Our pallet shuttle's lift pinion overloads its gearbox unless the shaft's far end is held too. Please design the holder for that outboard bearing, 52 mm outside and 18 wide; 300 a year.

Zero is the shaft's axis. The holder lies against a fixed plate that has two slots for M10 screws, 22 above and 22 below the axis, 65 to 71 mm to the right. The screws come through that plate from the far side, and there's no access for nuts on yours. To tension the chain, the holder and shaft slide 5 mm right from new. A frame web 89.8 mm to the right has a hole for an M6 adjusting screw at axis height, 10 mm from the fixed plate's face. Another chain runs 27 mm from that face. The pull is up to 6 kN, to the left. The floor is 60 mm below.

The holder is a 20 mm S355 plate, laser cut, with the seat bored afterwards. A round end of 38 mm radius leaves 12 mm of wall round the 52 mm bore. There 6 kN over 2 × 12 × 20 mm² is 12.5 MPa, so the seat stays round. The thickness covers the 18 mm bearing and stays 7 mm off the neighbouring chain. The bore is H7 without a shoulder, so the outer ring finds its own place along it and doesn't load the gearbox endways.

The tail ends 80 mm from the axis. From new that leaves 9.8 mm to the web, and still 4.8 after the 5 mm take-up. Two M10 threads go right through at 66 mm, because nuts couldn't be reached. An M6 thread, 16 deep, in the tail's end lets the adjusting screw draw the holder along level with the shaft.

The model, in build123d:

```python
"""Pinion steady. Its face on the fixed plate is z = 0. The bore is H7, and the bearing's outer ring finds its own place along it."""

import functools
from build123d import *

PINION_BEARING = (25, 52, 18)  # 22205, sealed
STEADY_T = 20
STEADY_R = 38
STEADY_TAIL = 80
STEADY_SCREWS = (66, 44)
JACK_THREAD = 16
PITCH = {3: 0.5, 4: 0.7, 5: 0.8, 6: 1, 8: 1.25, 10: 1.5, 12: 1}
TAP_DRILL = {3: 2.5, 4: 3.3, 5: 4.2, 6: 5, 8: 6.8, 10: 8.5}
LEAD_IN = 0.5
SIDES = (-1, 1)
UP = (0, 0, 1)
AHEAD = (1, 0, 0)


def at(origin, out=UP, x_dir=None):
    """The place whose z axis points along out."""
    return Location(Plane(origin, x_dir=x_dir, z_dir=out))


def turned(outline):
    """The half section of a round piece, from (radius, z) points."""
    with BuildSketch(Plane.XZ) as half:
        with BuildLine():
            Polyline(*outline, close=True)
        make_face()
    return half.sketch


@functools.cache
def blind_hole(d, depth, drill, deep):
    """A tapped or reamed hole under z = 0, with what is left of the drilled one, and the drill's point."""
    with BuildPart() as hole:
        revolve(turned([(0, 0), (d / 2, 0), (d / 2, -depth), (drill / 2, -depth), (drill / 2, -deep), (0, -deep - 0.3 * drill)]), Axis.Z)
    return hole.part


def blind_thread(d, depth):
    return blind_hole(d, depth, TAP_DRILL[d], depth + 3 * PITCH[d])


STEADY_HOLES = [(STEADY_SCREWS[0], s * STEADY_SCREWS[1] / 2) for s in SIDES]

with BuildPart() as steady:
    with BuildSketch() as outline:
        Rectangle(STEADY_TAIL, 2 * STEADY_R, align=(Align.MIN, Align.CENTER))
        fillet(outline.vertices().group_by(Axis.X)[-1], 5)
        Circle(STEADY_R)
    extrude(amount=STEADY_T)
    Hole(PINION_BEARING[1] / 2)
    chamfer(steady.edges(Select.LAST).filter_by(GeomType.CIRCLE).sort_by(Axis.Z)[0], LEAD_IN)
    with Locations(*STEADY_HOLES):
        Hole(10 / 2)
    with Locations(at((STEADY_TAIL, 0, STEADY_T / 2), AHEAD)):
        add(blind_thread(6, JACK_THREAD), mode=Mode.SUBTRACT)

result = steady.part
```
